A 4 kW gear motor hangs across the line under the bed of a pipe mill. We need the plate that it hangs from, 20 a year.

Take x across the machine from the pipe's centreline, and y along it from the motor's shaft. The plate bridges two box beams, which span x −183 to −63 and x 267 to 387. The tops of the motor's feet lie 23 mm below the beams' undersides, with 3 mm of shims between feet and plate. The feet cover x 130 to 355 and y ±145. Four M16 bolts come up through them at x 160 and 330, y ±125, and reach 18 mm past the shims.

The motor weighs about 74 kg, centred near x 100. Its two chains pull upward with 9.1 kN in all at x 466, and along y with 1.6 kN. A bed leg stands 180 mm away on one side. Shop air, indoors.

The chains lift the motor's shaft end, so the feet bear upward near x 355, under the right beam, and the two bolts at x 160 are pulled down. Taking moments about x 355: (9,100 × 111 + 730 × 255) / 195 = 6.1 kN on that pair.

Those bolts lie in the open span of 330 mm between the beams. The plate bends there with 6,100 × 223 × 107 / 330 = 441,000 N mm. At 20 mm thick and 300 mm wide, less two 16 mm holes, it sees about 25 MPa.

The 20 mm also fills the height left above the shims. It gives the M16 threads 18 mm of engagement, and the two bolts under the right beam stop 2 mm short of it.

It is a flat rectangle of S235, laser cut and welded to the beams. It laps 60 mm onto the left beam and stops 15 mm inside the right beam's outer edge, which leaves a ledge for the weld. The threads are tapped right through before welding. Afterwards the right beam closes the two holes at x 330, and a tap's lead of 4 to 6 mm would leave them short of full thread for bolts that reach 18 mm, which could jam before they clamp the feet. The feet's holes are 17.5 mm, so they take up the little that welding shifts the threads.

The model, in build123d:

```python
"""Motor plate."""

from build123d import *

BED_LEFT = -183
BED_RIGHT = 387
BEAM = 120
BEAM_X = (BED_LEFT + BEAM / 2, BED_RIGHT - BEAM / 2)
MOTOR_PLATE_T = 20
DRIVE_BOLTS_X, DRIVE_BOLT_Y = (160, 330), 125
DRIVE_BOLTS = [(x, y) for x in DRIVE_BOLTS_X for y in (-DRIVE_BOLT_Y, DRIVE_BOLT_Y)]
Z = Vector(0, 0, 1)
CUT = Mode.SUBTRACT
BASE = (Align.CENTER, Align.CENTER, Align.MIN)


def both(size):
    return (-size / 2, size / 2)


def block(x, y, z, mode=Mode.ADD):
    with Locations((sum(x) / 2, sum(y) / 2, sum(z) / 2)):
        Box(abs(x[1] - x[0]), abs(y[1] - y[0]), abs(z[1] - z[0]), mode=mode)


def boss(starts, way, d, length, mode=Mode.ADD):
    with Locations(*[Plane(p, z_dir=way) for p in starts]):
        Cylinder(d / 2, length, align=BASE, mode=mode)


def drill(starts, way, d, depth, counterbore=None, pointed=False):
    boss(starts, way, d, depth, CUT)
    if counterbore:
        boss(starts, way, *counterbore, CUT)
    if pointed:  # a drill point of 140 degrees
        with Locations(*[Plane(Vector(p) + way * depth, z_dir=way) for p in starts]):
            Cone(d / 2, 0, 0.18 * d, align=BASE, mode=CUT)


with BuildPart() as plate:
    block((BEAM_X[0], BED_RIGHT - 15), both(300), (-MOTOR_PLATE_T, 0))
    drill([(x, y, 0) for x, y in DRIVE_BOLTS], -Z, 16, MOTOR_PLATE_T)

result = plate.part
```
